This part hangs two syringe motors on a bioprinter's sliding carriage. From the carriage's middle (x right, y back, z up), its front is at y -12, its top at z 24. It has a front lug 9.6 wide, 3 proud, z 6.7 to 13.8, and M3 threads in front at x ±9, z -2.5 and upward at (0, 14, 27.5). The motors, 28 mm square with M2.5 screws on a 23 mm square, stand at x ±14.25, y -4, their lower ends at z 33.7, on steel spacers with shanks 4 mm thick and long. A 6 mm guide rod, tapped M3, ends at y -22.5, z 30.5 before each motor and pushes sideways with 20 N. A syringe clip sits at (0, -23, 0.5), a cable clip at (-8.5, 38, 33.5). The head weighs 5 N and hits a stop at (-29, 12, 29) with 47 N. Fifty a year.

At 50 a year no mould pays, so plate, wall and ears are printed in resin in one piece. The rod seats and spacer holes are then reamed.

A plate 58 x 33 x 6 mm lies under both motors; its left edge meets the stop. Their axes are 8 mm behind the carriage's front, so the weight rests on it through a shelf at z 24. A 4 mm wall drops down the front, hooks over the lug through a 10 mm slot and takes the two front screws.

Resin creeps under a clamped screw. Each motor therefore uses three bonded spacers in 4.1 mm holes. Pockets 2.2 mm deep underneath leave 3.8 mm of resin against the shank's 4 mm length, so the screw heads bear on steel. The fourth corner lies above the wall, where no screw could enter. The three M3 screws into the carriage and the two into the guide rods still clamp bare resin, which can slacken them in time. They are therefore tightened to only 0.1 N m, about 170 N or 11 MPa under each head, with threadlocker in their threads.

Ears 12 mm wide seat the guide rods 3 mm deep, with countersunk screws from below. A tongue at the rear carries the cable clip.

The model, in build123d:

```python
"""Head frame. Hooks over the carriage's lug, rests on its top and carries both motors."""

import math
from build123d import *

M3_CLEAR = 3.4
CSK_D = 6.72                             # ISO 10642 M3
PILOT_22 = 1.7
SLIP, LEAD_IN = 0.02, 0.4                # play of a rod in a reamed hole
ROD_D = 6
NEMA11_HOLES = 23
P_CLIP_REACH = 8.5
CARRIAGE_W = 24
CARRIAGE_HIGH = 24
SYRINGE_GAP = 28.5
GUIDE_Y = -22.5
SCREW_Y = -4
FRAME_W, FRAME_WALL, FRAME_T, FRAME_Z, FRAME_SCREWS_HEAD = 58, 4, 6, 27.5, [(-9, -2.5), (9, -2.5)]
LUG_W = 10
LUG_Z = (6, 14)
CLIP_Z = (0.5, 6.5)
CLIP_SCREW_Y = -23
REAR_SCREW, SLEEVE_SCREW = (0, 14), (-P_CLIP_REACH, 38)
HEAD_POCKET = (7.4, 5.6, 2.2)
BOND = 0.1
MOTOR_SPACER_SHANK = 4
UNITS = (-SYRINGE_GAP / 2, SYRINGE_GAP / 2)
REAR_MOTOR_SCREWS = [(u + math.copysign(NEMA11_HOLES / 2, u) * a, SCREW_Y + NEMA11_HOLES / 2 * b)
                     for u in UNITS for a, b in ((1, -1), (1, 1), (-1, 1))]
FOOT_SEAT = 3
CUT = Mode.SUBTRACT
WAYS = {"x": (1, 0, 0), "y": (0, 1, 0), "z": (0, 0, 1)}


def about(size, middle=0):
    return middle - size / 2, middle + size / 2


def prism(sketch, span, axis="z", mode=Mode.ADD):
    """Extrudes a sketch over a span of an axis; the sketch is drawn in the other two coordinates."""
    plane = {"x": Plane.YZ.offset(span[0]), "y": Plane.XZ.offset(-span[0]), "z": Plane.XY.offset(span[0])}[axis]
    extrude(plane * sketch, span[1] - span[0], dir=WAYS[axis], mode=mode)


def block(xs, ys, zs, mode=Mode.ADD, r=0, axis="z"):
    """A block between bounds; r rounds the edges that run along the axis."""
    spans = {"x": xs, "y": ys, "z": zs}
    span, (a, b) = spans.pop(axis), spans.values()
    with BuildSketch() as s:
        with Locations((sum(a) / 2, sum(b) / 2)):
            Rectangle(abs(a[1] - a[0]), abs(b[1] - b[0]))
        if r:
            fillet(s.vertices(), r)
    prism(s.sketch, span, axis, mode)


def bosses(d, points, span, axis="z", mode=Mode.ADD):
    with BuildSketch() as s:
        with Locations(*points):
            Circle(d / 2)
    prism(s.sketch, span, axis, mode)


def holes(d, points, span, axis="z"):
    bosses(d, points, span, axis, CUT)


def turned(profile, at=(0, 0), axis="z", mode=Mode.ADD):
    """Revolves a profile of (radius, place along the axis) about a line through at."""
    origin = {"x": (0, *at), "y": (at[0], 0, at[1]), "z": (*at, 0)}[axis]
    radial = Vector(WAYS["y" if axis == "x" else "x"])
    with BuildSketch(Plane(origin, x_dir=radial, z_dir=radial.cross(Vector(WAYS[axis])))) as s:
        Polygon(*profile, align=None)
    revolve(s.sketch, Axis(origin, WAYS[axis]), mode=mode)


def seat(d, at, mouth, floor, axis="z"):
    """A bore from mouth to floor, with a lead-in chamfer."""
    step = math.copysign(LEAD_IN, floor - mouth)
    turned([(0, mouth), (d / 2 + LEAD_IN, mouth), (d / 2, mouth + step), (d / 2, floor), (0, floor)], at, axis, CUT)


back = -CARRIAGE_W / 2
wall, plate = (back - FRAME_WALL, back), (FRAME_Z, FRAME_Z + FRAME_T)
with BuildPart() as p:
    block(about(FRAME_W), (SCREW_Y - 15, SCREW_Y + 18), plate, r=1)
    block(about(34), wall, (-7, FRAME_Z))
    block(about(34), (back, 2), (CARRIAGE_HIGH, FRAME_Z))
    block(about(9), (CLIP_SCREW_Y - 5, wall[0]), (-7, CLIP_Z[0]))
    block((SLEEVE_SCREW[0] - 5.5, 5.5), (SCREW_Y, SLEEVE_SCREW[1] + 5.5), plate, r=4)   # tongue for the sleeve's clip
    for u in UNITS:                                                           # ears for the guide rods' feet
        block(about(12, u), (GUIDE_Y - 6, SCREW_Y), plate, r=5)
        seat(ROD_D + SLIP, (u, GUIDE_Y), plate[1], plate[1] - FOOT_SEAT)
        with Locations(Location((u, GUIDE_Y, FRAME_Z), (180, 0, 0))):
            CounterSinkHole(M3_CLEAR / 2, CSK_D / 2, FRAME_T, counter_sink_angle=90)
    holes(M3_CLEAR, [REAR_SCREW, SLEEVE_SCREW], plate)
    block(about(LUG_W), wall, (LUG_Z[0] + 0.5, LUG_Z[1]), CUT, r=1, axis="y")
    holes(M3_CLEAR, FRAME_SCREWS_HEAD, wall, "y")
    holes(PILOT_22 + 0.1, [(0, CLIP_SCREW_Y)], (-7, CLIP_Z[0]))
    holes(MOTOR_SPACER_SHANK + BOND, REAR_MOTOR_SCREWS, plate)
    for x, y in REAR_MOTOR_SCREWS:
        block(about(HEAD_POCKET[0], x), about(HEAD_POCKET[1], y), (FRAME_Z, FRAME_Z + HEAD_POCKET[2]), CUT)

result = p.part
```
